When it isn't washing a wafer, a swinging water jet is parked over a drained pot, and this part forms the pot's straight sides. With the origin on the wafer spindle's axis, level with the pot's floor, that floor spans x -50 to 150 and y 130 to 199 mm but is cut back by a circle of 164 mm radius, where a curved shield of 1.5 mm sheet, 125 mm high and with an outer radius of 165.5 mm, closes the pot. The shield's two ends are cut radially, where its inner face meets the floor's edges at x 100 mm, y 130 mm and at x -50 mm, y 156 mm. The jet comes down at 45 degrees towards +x in the plane y 181 mm, passes x 47 mm at z 125 mm and pushes with 0.5 N (0.003 kg/s × 173 m/s); the jet's arm sweeps past at z 159 mm, a frame stands at y 201 mm, the water goes to the drain, and 80 pots are built a year.

Four sides are needed, and one strip can make them all: 1.5 mm 304 sheet, laser-cut and folded three times at 90 degrees. Only its two ends then need upright seams to the shield. The end at x -50 mm meets the shield's outer face, but as drawn the end at y 130 mm stops at x 102.4 mm, 1.5 mm short of the shield's corner at x 100.9 mm. That slot is as wide as the sheet is thick, too wide for a sound, watertight seam, so this end must be made 1.5 mm longer, to x 100.9 mm, before the sheet is cut. The sheet is as thick as the shield, which suits welding the two together. As the water only goes to the drain, 304 is good enough; the pot is polished after welding.

The metal lies inside the floor's outline, so the wall stands on the floor and its outer faces are flush with the floor's edge. That leaves 2 mm to the frame.

The jet would reach the end wall at x 150 mm about 24 mm above the floor. The wall is 125 mm high, level with the shield, so about 100 mm of it stands above that point to catch the spray, and the arm still passes 34 mm over the top. Half a newton is nothing for the sheet.

The part in CadQuery (millimetres):

```python
"""Pot wall. Its end at x -50 meets the shield; its end at y 130 stops 1.5 short of it.

The origin is on the spindle's axis, 1220 below the pot's floor.
"""

import math
import cadquery as cq

SHEET = 1.5
POT_Z0 = 1220
POT_Z1 = 1345
POT_R = 164

POT_X0, POT_X1, POT_Y0, POT_Y1 = -50, 150, 130, 199

x, y = (math.sqrt((POT_R + SHEET)**2 - v**2) for v in (POT_Y0, POT_X0 + SHEET))

# The corner towards the shield is open
corner = cq.Workplane("XY", origin=(POT_X0, POT_Y0, POT_Z0)).box(
    x - POT_X0, y - POT_Y0, POT_Z1 - POT_Z0, centered=False
)

# Sheet bent to an inside radius of its thickness
wall = (
    cq.Workplane("XY", origin=(POT_X0, POT_Y0, POT_Z0))
    .box(POT_X1 - POT_X0, POT_Y1 - POT_Y0, POT_Z1 - POT_Z0, centered=False)
    .edges("|Z")
    .fillet(2 * SHEET)
    .faces("|Z")
    .shell(-SHEET)
    .cut(corner)
)

result = wall
```
